Two of these belts carry a 9 kg pool robot over smooth wet tile, liner and polyester, up walls as well as along floors. Each runs round two wheels on fixed centres 325 mm apart; nothing adjusts the tension. The wheels have 29 involute teeth of module 2.5, 77.5 mm over the tips, and leave 38 mm of width between their flanges, of which the outer one is a cap, screwed on after the belt. The belt must transmit up to 95 N from the driven wheel without jumping, in both directions, and at the wheels it must stand 88 mm across to reach the floor together with the cleaning rollers. It works in chlorinated water with sand, must not mark the pool, and is pushed on sideways by hand. The maker needs 40,000 a year.

With fixed centres and no tensioner, the belt has to supply its own tension. I mould it in TPU 1 % short: about 896 mm along its neutral line, stretched to 905 on the wheels. That should give about 30 N in each run, to be confirmed on samples, and still lets a person push it on.

It has 103 inner teeth, pitched on the neutral line so that they match the wheel once stretched. They are 3.4 mm high and taper from 5.6 to 2.6 mm, so they enter the wheel's gaps freely and shed grit. The drive is positive, but two runs at 30 N stay taut only up to a pull of 60 N: at 95 N the slack run is some 4 mm loose. That the belt does not jump then is to be tested; if it does, it must be moulded 1.6 % short, for about 48 N in each run.

The band is 37 mm wide, which leaves about 1 mm between the flanges, and 5.15 mm thick. Its edges are chamfered 1.4 mm. Sixty-four wavy grooves run right across, each with a loop beside it that comes from one edge or the other in turn, and let water out from under the tread. They are 1.8 mm deep all the way round. Round the ends their floors follow the curve: with flat floors, 18 of the wavy grooves would be only 0.3 to 0.9 mm deep at one edge. It is moulded in the oval in which it runs: each mould half forms one run's tread, and a toothed mandrel draws out sideways. The mandrel must go first, with air blown under the belt because the teeth have no draft along its way. The ribs that form the grooves round the ends stand across the halves' way, and the belt can bend inward off them only once it is empty.

The part in build123d (millimetres):

```python
"""Track. About the middle between the axles."""

import math
from build123d import *

DRAFT = 0.6
AXLE_Y, AXLE_Z = 162.5, 42.5
TRACK_W = 37
MODULE = 2.5
WHEEL_TEETH = 29
WHEEL_R = MODULE * (WHEEL_TEETH / 2 + 1)
TRACK_TEETH, TOOTH_ROOT, TOOTH_TIP, TOOTH_H = 103, 5.6, 2.6, 3.4
TRACK_STRETCH = 1.4  # the track is drawn as moulded; the wheels stretch it by this much on radius, which is 1 % and about 30 N a run
PITCH_R = 2 * AXLE_Y / math.pi * WHEEL_TEETH / (TRACK_TEETH - WHEEL_TEETH) - TRACK_STRETCH  # on the band's neutral axis, so that stretched it has the wheel's pitch
LAND_R, TOOTH_R = WHEEL_R - TRACK_STRETCH, WHEEL_R - TRACK_STRETCH - TOOTH_H  # inside of the track, tips of its teeth
TREAD_COUNT, TREAD_DEPTH = 64, 1.8  # each a wavy groove right across, and a loop from the left or the right edge in turn
TREAD_WAVE = [(-11.2, -20), (-8.8, -20), (-8.2, -7, 25), (-3.4, 8, 25), (-2.7, 20), (-5.1, 20), (-5.8, 8, 25), (-10.6, -7, 25)]
TREAD_LOOP = [(-5.9, -20), (-3.5, -20), (-1.2, -5, 1.1), (1.2, -5, 1.1), (3.5, -20), (5.9, -20), (2.9, -1, 3), (-2.9, -1, 3)]


def spot(axis, u, v, w):
    """The point (u, v) of a sketch that lies square to the axis, at w along it."""
    return Vector(*{"x": (w, u, v), "y": (u, w, v), "z": (u, v, w)}[axis])


def outline(axis, w, points, inset=0.0):
    """A closed sketch through corners (u, v, radius), set in by inset. axis may be a Plane."""
    place = (lambda p: spot(axis, p.X, p.Y, w)) if isinstance(axis, str) else (lambda p: axis.from_local_coords((p.X, p.Y, w)))
    corners = [Vector(p[0], p[1]) for p in points]
    turn = math.copysign(1, sum(p.cross(q).Z for p, q in zip(corners, corners[1:] + corners[:1])))
    runs = []
    for k, p in enumerate(corners):
        a, b = (p - corners[k - 1]).normalized(), (corners[(k + 1) % len(corners)] - p).normalized()
        bend = math.atan2(a.cross(b).Z, a.dot(b))
        p += Vector(-a.Y - b.Y, a.X + b.X) * (turn * inset / (1 + a.dot(b)))
        r = max(points[k][2] - inset * math.copysign(1, bend) * turn, 0.3) if len(points[k]) > 2 and points[k][2] else 0
        t = r * math.tan(abs(bend) / 2)
        runs.append([p - a * t, p + (b - a).normalized() * (r / math.cos(bend / 2) - r), p + b * t] if r else [p])
    edges = []
    for run, after in zip(runs, runs[1:] + runs[:1]):
        if len(run) == 3:
            edges.append(Edge.make_three_point_arc(*map(place, run)))
        edges.append(Edge.make_line(place(run[-1]), place(after[0])))
    return Wire(edges)


def taper(length, draft=DRAFT):
    return abs(length) * math.tan(math.radians(draft))


def prism(axis, points, a, b, draft=0.0, inset=0.0):
    """An extrusion from a to b, which narrows toward b by the draft."""
    base = outline(axis, a, points, inset)
    if draft:
        return Solid.make_loft([base, outline(axis, b, points, inset + taper(b - a, draft))], ruled=True)
    return Solid.extrude(Face(base), spot(axis, 0, 0, b - a) if isinstance(axis, str) else axis.z_dir * (b - a))


def on_track(s, r):
    """The place s along the pitch line, forward from the top of the rear wheel, at radius r: origin, and the way out."""
    run, arc = 2 * AXLE_Y, math.pi * PITCH_R
    side, s = (1, s) if s % (2 * (run + arc)) < run + arc else (-1, s - run - arc)
    s %= 2 * (run + arc)
    a = max(s - run, 0) / PITCH_R
    out = Vector(0, -math.sin(a), math.cos(a)) * side
    return Vector(0, side * (AXLE_Y - min(s, run)), 0) + out * r, out


def track_loop(r, x0, x1):
    ends = [Edge.make_three_point_arc((x0, s * AXLE_Y, s * r), (x0, s * (AXLE_Y + r), 0), (x0, s * AXLE_Y, -s * r)) for s in (1, -1)]
    runs = [Edge.make_line((x0, AXLE_Y, s * r), (x0, -AXLE_Y, s * r)) for s in (1, -1)]
    return Solid.extrude(Face(Wire(ends + runs)), (x1 - x0, 0, 0))


half, length = TRACK_W / 2, 4 * AXLE_Y + 2 * math.pi * PITCH_R
tooth = [(-TOOTH_ROOT / 2, LAND_R), (-TOOTH_TIP / 2, TOOTH_R), (TOOTH_TIP / 2, TOOTH_R), (TOOTH_ROOT / 2, LAND_R)]
inside = [on_track((k * length / TRACK_TEETH - math.pi * PITCH_R / 2 + u) % length, r)[0] for k in range(TRACK_TEETH) for u, r in tooth]
floor = track_loop(AXLE_Z - TREAD_DEPTH, -half - 2, half + 2)  # the grooves end on it, so that they keep their depth round the ends
grooves = []
for k in range(TREAD_COUNT):
    origin, out = on_track(k * length / TREAD_COUNT, AXLE_Z - TREAD_DEPTH)
    plane = Plane(origin, x_dir=out.cross(Vector(1, 0, 0)), z_dir=out)
    grooves += [prism(plane, [(-u, v * (-1) ** k, *r) for u, v, *r in line], -2, 3) - floor for line in (TREAD_WAVE, TREAD_LOOP)]  # the curve falls 1.6 within a groove
with BuildPart() as track:
    add(track_loop(AXLE_Z, -half, half))
    chamfer([e for f in track.faces().filter_by(Axis.X) for e in f.edges()], 1.4)
    add(grooves, mode=Mode.SUBTRACT, clean=False)
    add(prism("x", [(p.Y, p.Z) for p in inside], -half - 1, half + 1), mode=Mode.SUBTRACT, clean=False)

result = track.part
```
